- Function: upper skin of a robot's welded box-section forearm.
- Datum: elbow axis; x toward the wrist axis at x = 1090, y up.
- It lies between two side plates, 86 mm apart, flush with their upper edge. That edge is a straight line from a 52 mm radius round (1090, 0) to a 60 mm radius round (−60, 46), then another to a 58 mm radius round (−240, 0).
- A lower skin closes the box, about 155 mm below at the elbow.
- Bending at the elbow: 3200 N m at the drive's peak, repeated at every lift; the load pulls on this skin.
- Dry, dusty hall.
- 150 a year.

At the elbow the skin takes at most 3200 / 0.155 = 20.6 kN. Over 86 × 5 mm that is 48 MPa, even if the side plates carried nothing, so 5 mm of S355 is enough and the forearm stays light.

It is one laser-cut strip, rolled over the crest. The bend is only about 18°, with a 55 mm inner radius, so that the outside follows the plates' 60 mm edge. Two strips would need a weld across the crest, close to where the pull is greatest.

The strip runs from x = −250 to 1080. It has no holes, and its long edges are straight, for one continuous weld along each side plate.

CAD program (FreeCAD, mm):

```python
"""Forearm back."""

import FreeCAD as App
import Part
from FreeCAD import Vector
from math import asin, atan, atan2, cos, degrees, hypot, radians, sin, tan


def polar(r, angle, about):
    return Vector(about[0] + r * cos(radians(angle)), about[1] + r * sin(radians(angle)), 0)


FOREARM_L = 1090
CRANK_L = 240
FOREARM_W, FOREARM_T, TAIL_R, NOSE_R = 96, 5, 58, 52
CREST, CREST_R = (-60, 106), 60
SKIN_TO = FOREARM_L - 10

CREST_CENTRE = (CREST[0], CREST[1] - CREST_R)


def edge_line(a, b):
    """The middle of a skin that lies flush with the sides' edge from circle a to circle b, anticlockwise: a point and a slope."""
    normal = degrees(atan2(b[1] - a[1], b[0] - a[0]) - asin((b[2] - a[2]) / hypot(b[0] - a[0], b[1] - a[1]))) - 90
    return polar(a[2] - FOREARM_T / 2, normal, a), tan(radians(normal + 90))


def on_line(line, x):
    return Vector(x, line[0][1] + line[1] * (x - line[0][0]), 0)


def back_fold():
    """The section of the bent sheet, with its bend centred on the crest's centre."""
    long, short = edge_line((FOREARM_L, 0, NOSE_R), (*CREST_CENTRE, CREST_R)), edge_line((*CREST_CENTRE, CREST_R), (-CRANK_L, 0, TAIL_R))
    start, end = on_line(long, SKIN_TO), on_line(short, -CRANK_L - 10)
    long_normal, short_normal = degrees(atan(long[1])) + 90, degrees(atan(short[1])) + 90
    sides = []
    for offset, r in ((FOREARM_T / 2, CREST_R), (-FOREARM_T / 2, CREST_R - FOREARM_T)):
        sides.append((
            polar(offset, long_normal, start),
            polar(r, long_normal, CREST_CENTRE),
            polar(r, (long_normal + short_normal) / 2, CREST_CENTRE),
            polar(r, short_normal, CREST_CENTRE),
            polar(offset, short_normal, end),
        ))
    outer, inner = sides
    edges = [
        Part.LineSegment(outer[0], outer[1]).toShape(),
        Part.Arc(outer[1], outer[2], outer[3]).toShape(),
        Part.LineSegment(outer[3], outer[4]).toShape(),
        Part.LineSegment(outer[4], inner[4]).toShape(),
        Part.LineSegment(inner[4], inner[3]).toShape(),
        Part.Arc(inner[3], inner[2], inner[1]).toShape(),
        Part.LineSegment(inner[1], inner[0]).toShape(),
        Part.LineSegment(inner[0], outer[0]).toShape(),
    ]
    return Part.Face(Part.Wire(edges))


skin = back_fold().extrude(Vector(0, 0, FOREARM_W - 2 * FOREARM_T))

result = skin
Part.show(result)
```
